A toy robot carries a soft lithium pouch cell in its chest. This part closes the cell's bed and keeps the cell from shifting. Datum: midway between two bosses, on the plane of their tips; x across, y up, z forward.

- Bosses: 5.0 mm diameter at x ±26.5, y 0, bored for 2.3 x 6 mm thread-forming screws with heads 4.4 x 1.9 mm.
- Cell: 42 x 25 x 7 mm, 14 g, centred, front face at z -0.7. A foam pad of 30 x 20 x 1 mm goes between cell and cover, and must stay squeezed evenly.
- A fence round the cell starts at z -1.7.
- The cell's two 1.1 mm leads come forward at x -27, y -8 and -10.
- Loose wires lie ahead of z 5. Nothing may snag them, screw heads included.
- Room: 66 x 30 mm, less its corners. Above, a rib of the chest on either side starts at x ±28, y 6.5 and leans in to x ±25.8 at y 15. Below, the chest's wall closes in to x ±28 at y -12 and x ±25 at y -15.
- 200,000 a year.

The pad needs a flat, stiff face across a 53 mm span, and the wires leave 5 mm of depth. I make a 1.5 mm ABS plate with a rim round it, 4 mm high and 1.2 mm thick at its edge. The rim gives the stiffness, and the screw heads end at 3.4 mm, below its edge.

The plate seats on the boss tips, so the bosses set the pad's squeeze, not the screws' torque. A 1 mm collar with a 5.2 mm socket drops over each boss and locates the cover before the screws go in. The collars end 0.7 mm short of the cell's fence.

The outline is 24 mm high over the pad and tapers toward the screws. At x -27 it is only about 6 mm from the middle, so the leads pass its edge freely. The same taper clears the chest's ribs above by 0.9 mm.

It is injection moulded. The open tray shape draws straight out of a two-part mould.

CAD program (FreeCAD, mm):

```python
"""Cell cover."""

import math
import FreeCAD as App
import Part
from FreeCAD import Vector

DRAFT = 1.0
CLEAR_D = 2.6
BOSS_D = 5.0
WELL_BOSS_D = 7.4
COVER, COVER_T, COVER_RIM, COVER_SCREW_X = [(17, -12), (30.6, -4), (30.6, 4), (17, 12)], 1.5, (1.2, 4), 26.5  # it clamps the cell in its bed
Z = Vector(0, 0, 1)


def slope(degrees):
    return math.tan(math.radians(degrees))


def both(points):
    """An outline from its half on the side of +x."""
    return [*points, *((-x, y) for x, y in reversed(points))]


def outline(points, height, grow, radius):
    """A closed wire through points, grown all round, its corners rounded."""
    flat = [Vector(x, y, height) for x, y in points]
    corners = []
    for a, p, b in zip(flat[-1:] + flat[:-1], flat, flat[1:] + flat[:1]):
        u, v = (p - a).normalize(), (b - p).normalize()
        n1, n2 = Vector(u.y, -u.x, 0), Vector(v.y, -v.x, 0)
        middle = (n1 + n2).normalize()
        centre = p - middle * (radius / middle.dot(n1))
        corners.append([centre + n * (radius + grow) for n in (n1, middle, n2)])
    edges = []
    for corner, after in zip(corners, corners[1:] + corners[:1]):
        edges.append(Part.Arc(*corner).toShape())
        edges.append(Part.LineSegment(corner[2], after[0]).toShape())
    return Part.Wire(edges)


def block(points, start, end, grow=0.0, radius=3.0):
    """An outline drawn from one height to another, narrowing on its way by the draft."""
    narrowed = grow - abs(end - start) * slope(DRAFT)
    return Part.makeLoft([outline(points, start, grow, radius), outline(points, end, narrowed, radius)], True, True)


COVER_SCREWS = [Vector(hand * COVER_SCREW_X, 0, 0) for hand in (1, -1)]


def cover_sockets():
    sockets = []
    for at in COVER_SCREWS:
        r = BOSS_D / 2 + 0.1
        mouth = Part.makeCone(BOSS_D / 2 + 0.3, r, 0.4, at - Z)
        sockets.append(mouth.fuse(Part.makeCylinder(r, 0.6, at - Z * 0.6)))
    return sockets


def make_cell_cover():
    """Along z from the face that its pad is stuck on. Two sockets locate it on the torso's bosses, and its rim keeps it stiff."""
    rim, high = COVER_RIM
    cover = block(both(COVER), 0, high)
    cover = cover.cut(block(both(COVER), high, COVER_T, -rim - high * slope(DRAFT)))
    posts = [Part.makeCone(WELL_BOSS_D / 2, WELL_BOSS_D / 2 - slope(DRAFT), 1, at, -Z) for at in COVER_SCREWS]
    cover = cover.multiFuse(posts).removeSplitter()
    holes = [Part.makeCylinder(CLEAR_D / 2, COVER_T, at) for at in COVER_SCREWS]
    for tool in cover_sockets() + holes:
        cover = cover.cut(tool)
    return cover.removeSplitter()


result = make_cell_cover()
Part.show(result)
```
